- One of two equal links that let a spring lift a tiller to upright and no further.
- Datum: the tiller's hinge axis; x rearward, z up, tiller upright (mm).
- It turns on a fixed sleeve 20 across.
- A 10 mm pin at (6, 33) joins both links and takes the spring's hook. The pin must not slide out.
- A fixed 10 mm bolt at (32, 0) must stop the link when upright, and again 26° forward.
- The spring pulls rearward: 374 N upright, 638 N fully forward, shared by the two.
- Sideways room: 6 mm, between the spring and the tiller's own lug.
- A cross plate lies 47 above the hinge, from x = 25 on.
- Indoors, some floor dirt. 600 a year.

Everything this link does happens in one plane, so it is a flat plate, laser-cut from 5 mm S235. That leaves 1 mm of the 6 mm gap as running room. Each link carries 319 N at most, about 6 MPa on the pin's hole.

The stop is a curved slot on a 32 mm radius, 10.4 mm wide, whose two ends meet the bolt 26° apart. One cut gives both ends of the travel and needs no extra stop.

The body is a 44 mm sector that takes in slot and pin hole, with a 34 mm round about the hinge. It leaves nearly 7 mm outside the slot and stays under the cross plate. The hinge hole is 20.3 mm, free on the sleeve. The pin's hole is reamed to 9.97 mm, since a laser-cut hole wouldn't grip the pin reliably. Zinc keeps the slot from rusting.

The model, in build123d:

```python
"""Tiller link. About the hinge, drawn flat: x rearward, y up (the brief's z), thickness along z. A pair carries the spring's pin, lifts the tiller and stops when it stands upright."""

import math
from build123d import *

CUT = Mode.SUBTRACT


def sin(angle):
    return math.sin(math.radians(angle))


def cos(angle):
    return math.cos(math.radians(angle))


def polar(radius, angle, centre=(0, 0)):
    return centre[0] + radius * cos(angle), centre[1] + radius * sin(angle)


TILLER_RANGE = (-34, 26)
LUG_T = 5
LUG_R = 44
LUG_STOP_R = 32
LUG_PIN = (6, 33)


def discs(d, *points, mode=Mode.ADD):
    with Locations(*points):
        Circle(d / 2, mode=mode)


def holes(d, *points):
    discs(d, *points, mode=CUT)


def sector(radius, start, end):
    """A slice of a disc about the origin."""
    a, m, b = (polar(radius, angle) for angle in (start, (start + end) / 2, end))
    add(Face(Wire([Edge.make_line((0, 0), a), Edge.make_three_point_arc(a, m, b), Edge.make_line(b, (0, 0))])))


def stop_slot(centre, radius, start, end, pin):
    """A curved slot whose ends meet a pin of that size."""
    spare = math.degrees(0.2 / radius)
    SlotArc(Edge.make_three_point_arc(*(polar(radius, a, centre) for a in (start + spare, (start + end) / 2, end - spare))), pin + 0.4, mode=CUT)


with BuildPart() as link:
    with BuildSketch():
        sector(LUG_R, -45, 100)
        discs(34, (0, 0))
        holes(20.3, (0, 0))
        holes(9.97, LUG_PIN)
        stop_slot((0, 0), LUG_STOP_R, -TILLER_RANGE[1], 0, 10)
    extrude(amount=LUG_T)

result = link.part
```
